- Clamps an earth wire of up to 4 mm² to the outside of a stainless housing.
- Datum: the face of the earth pad and the axis of its M4 thread.
- Pad: 10 x 10 mm with 1 mm corners, standing about 12 mm out from the housing wall.
- Above this part: a spring washer 9 mm across, then an M4 x 8 pan-head screw.
- The wire is laid beside the screw. Tightening must not swing this part round and push the wire out.
- Outdoors, wet, -20 to 60 °C.
- One on each housing: 1,500 a year.

Tightening the screw drags whatever lies under it, so this part has to find a hold on the pad itself. A strip of 1 mm 316L is laser cut and bent into a shallow channel. Its two ears reach 4.5 mm down past the pad's sides.

The channel is 12 mm wide inside, 1 mm clear of the pad on each side. It drops on easily and turns less than 20° before an ear meets the pad. The ears are 9 mm wide, and the other two sides stay open for the wire. A 6 mm wide tongue runs out on one of them, to 9.5 mm from the screw.

The 4.3 mm hole clears the M4 screw. With only 1 mm of sheet and the washer under its head, the 8 mm screw still has thread to spare when a wire lies below.

The part in FreeCAD (millimetres):

```python
"""Earth saddle. Its ears straddle the earth pad, so that it can't turn."""

import FreeCAD as App
import Part
from FreeCAD import Vector

SADDLE_T, SADDLE_GAP, SADDLE_W, SADDLE_EAR, SADDLE_HOLE, TONGUE_W, TONGUE_L = 1, 12, 9, 4.5, 4.3, 6, 9.5


def rounded_block(width, top, radius):
    """Block from the ears' ends up to top, with its two top edges along Y rounded."""
    block = Part.makeBox(width, SADDLE_W, SADDLE_EAR + top, Vector(-width / 2, -SADDLE_W / 2, -SADDLE_EAR))
    edges = [e for e in block.Edges
             if abs(e.CenterOfMass.z - top) < 0.01 and abs(e.CenterOfMass.x) > width / 4]
    return block.makeFillet(radius, edges)


saddle = rounded_block(SADDLE_GAP + 2 * SADDLE_T, SADDLE_T, 2 * SADDLE_T)
saddle = saddle.cut(rounded_block(SADDLE_GAP, 0, SADDLE_T))

tongue = Part.makeBox(TONGUE_W, TONGUE_L, SADDLE_T, Vector(-TONGUE_W / 2, -TONGUE_L, 0))
corners = [e for e in tongue.Edges
           if abs(e.CenterOfMass.y + TONGUE_L) < 0.01 and abs(e.CenterOfMass.x) > TONGUE_W / 4]
tongue = tongue.makeFillet(SADDLE_T, corners)
saddle = saddle.fuse(tongue).removeSplitter()

hole = Part.makeCylinder(SADDLE_HOLE / 2, 3 * SADDLE_T, Vector(0, 0, -SADDLE_T))
saddle = saddle.cut(hole)

result = saddle
Part.show(result)
```
